The upper end of a robot's vertical slide needs a plate that steadies the ball screw and stops the carriage if it overruns. With the screw's axis as datum and x forward, the column below ends at x = 0, is 108 mm wide and has M5 threads at x = -38 and -9, y = ±47; the screw's 26 mm bearing, 8 mm wide and fixed to the screw, starts 2 mm above the column. A rubber buffer, 12 x 60 x 12 mm, belongs at x = 34 and must stand 4.5 mm below the plate with room to bulge, against 12 kg arriving at 1 m/s; customers also want four M3 threads on top, at x = -35 and -17, y = ±16. 500 a year, indoors.

The plate joins a bearing seat, a stop and a few threads in one level, so it is milled from 6061 and anodised. Bearing seat and column face come from one set-up, which keeps the screw square.

The seat is a plain 26 mm bore right through, so the bearing can move lengthwise as the screw warms. The plate's screws have clearance: it is centred by the bearing first, then tightened.

At 14 mm thick it has room for a 7.5 mm deep pocket that leaves 4.5 mm of the buffer showing. The pocket is 18 mm wide, 3 mm more than the rubber on each side, for the bulge.

Twelve kilograms at 1 m/s bring 6 J, or 1.3 kN on average over 4.5 mm. The front screws are 43 mm behind the buffer, so that bends the plate with 57 N m, about 25 MPa beside the bearing bore, and even a peak several times higher is safe.

The model, in build123d:

```python
"""Lift top."""

import math
from dataclasses import dataclass
from build123d import *

STROKE = 120
TOP_HOLES_X = (207, 225)
TOP_HOLES_Y = 16
LIFT_X, LIFT_HALF, LIFT_BACK = 242, 54, -46
COLUMN_H = 194
LIFT_TOP_T = 14
LIFT_TOP_FRONT = 46
BLOCK_TOP = 28
CARRIAGE_T = 12
CARRIAGE_H = 62
OVERRUN = 1.5  # from each end of the stroke to its buffer
BUFFER_W = 12
BUFFER_L = 60
BUFFER_H = 12
BUFFER_ROOM = (3, 0.2)
FLOATING_BEARING = (10, 26, 8)
DOWN = (0, 0, -1)
PITCH = {3: 0.5, 4: 0.7, 5: 0.8, 6: 1, 10: 1.5}
CLEAR = {3: 3.4, 4: 4.5, 5: 5.5, 6: 6.6, 10: 11}
SINK = {3: 6.2, 4: 8, 5: 9.5, 6: 11}
DRILL_POINT = 140
BUFFER_X, BUFFER_SINK = BLOCK_TOP + CARRIAGE_T / 2, BUFFER_H + OVERRUN - (COLUMN_H - STROKE - CARRIAGE_H) / 2


@dataclass(frozen=True)
class Holes:
    """Like holes that start at the points `at` and run along `way`."""
    name: str
    at: list
    way: tuple
    d: float
    depth: float
    kind: str = "plain"  # or tapped, reamed, bored
    through: bool = True
    sink: tuple = None  # counterbore: diameter, depth
    cone: float = None  # countersink's diameter

    core = property(lambda h: round(h.d - PITCH[h.d], 1) if h.kind == "tapped" else h.d - 0.2 if h.kind == "reamed" else h.d)
    drilled = property(lambda h: h.depth + (0 if h.through else 3 * PITCH[h.d] if h.kind == "tapped" else 1.5))
    point = property(lambda h: h.core / 2 / math.tan(math.radians(DRILL_POINT / 2)))


def clear(name, at, way, screw, depth, sunk=0):
    return Holes(name, at, way, CLEAR[screw], depth, sink=(SINK[screw], sunk) if sunk else None)


def tapped(name, at, way, screw, depth, through=False):
    return Holes(name, at, way, screw, depth, "tapped", through)


def pairs(xs, y, z):
    """Points on both sides of the middle plane."""
    return [(x, side * y, z) for x in xs for side in (-1, 1)]


def at_height(points, z, dx=0):
    return [(p[0] + dx, p[1], z) for p in points]


def bevelled(points):
    """Corners (r, z) of a half section; a third number chamfers that corner."""
    corners = []
    for before, corner, after in zip(points[-1:] + points, points, points[1:] + points):
        here = Vector(*corner[:2])
        ends = [here + (Vector(*p[:2]) - here).normalized() * corner[2] for p in (before, after)] if len(corner) > 2 else [here]
        corners += [(round(p.X, 4), round(p.Y, 4)) for p in ends]
    return corners


def half_section(points):
    with BuildSketch(Plane.XZ) as section:
        with BuildLine():
            Polyline(*bevelled(points), close=True)
        make_face()
    return section.sketch


def mouths(holes):
    return [Location(Plane(p, z_dir=-Vector(holes.way))) for p in holes.at]


def cut_holes(*groups):
    """Takes the holes out of the part that is being built. Threads are drawn at their major diameter."""
    for h in groups:
        r, over = h.d / 2, 1
        mouth = [(h.sink[0] / 2, over), (h.sink[0] / 2, -h.sink[1]), (r, -h.sink[1])] if h.sink else [(h.cone / 2, over), (h.cone / 2, 0), (r, r - h.cone / 2)] if h.cone else [(r, over)]
        step = [(r, -h.depth), (h.core / 2, -h.depth)] if h.kind != "plain" else []
        end = [(r, -h.depth - over), (0, -h.depth - over)] if h.through else [*step, (h.core / 2, -h.drilled), (0, -h.drilled - h.point)]
        tool = Solid.revolve(half_section([(0, over), *mouth, *end]).face(), 360, Axis.Z)
        add([mouth * tool for mouth in mouths(h)], mode=Mode.SUBTRACT)


def rounded_box(x0, x1, width, corner, z=0):
    with BuildSketch(Plane.XY.offset(z)) as plan:
        with Locations(((x0 + x1) / 2, 0)):
            RectangleRounded(x1 - x0, width, corner)
    return plan.sketch


COLUMN_SCREWS = pairs((-38, -9), 47, 0)
TOP_HOLES = dict(
    column=clear("column screws", at_height(COLUMN_SCREWS, LIFT_TOP_T), DOWN, 5, LIFT_TOP_T, 5.5),
    accessory=tapped("accessory threads", pairs([x - LIFT_X for x in TOP_HOLES_X], TOP_HOLES_Y, LIFT_TOP_T), DOWN, 3, 8))


def lift_plate_plan(front):
    return rounded_box(LIFT_BACK, front, 2 * LIFT_HALF, 3)


def buffer_pocket(z):
    half = BUFFER_W / 2 + BUFFER_ROOM[0]
    return rounded_box(BUFFER_X - half, BUFFER_X + half, BUFFER_L + 2 * BUFFER_ROOM[1], 4.5, z)


seat = FLOATING_BEARING[1] / 2
with BuildPart() as top:
    extrude(lift_plate_plan(LIFT_TOP_FRONT), LIFT_TOP_T)
    revolve(half_section([(0, 0), (seat + 0.6, 0), (seat, 0.6), (seat, LIFT_TOP_T), (0, LIFT_TOP_T)]), Axis.Z, mode=Mode.SUBTRACT)
    extrude(buffer_pocket(0), BUFFER_SINK, mode=Mode.SUBTRACT)
    cut_holes(*TOP_HOLES.values())

result = top.part
```
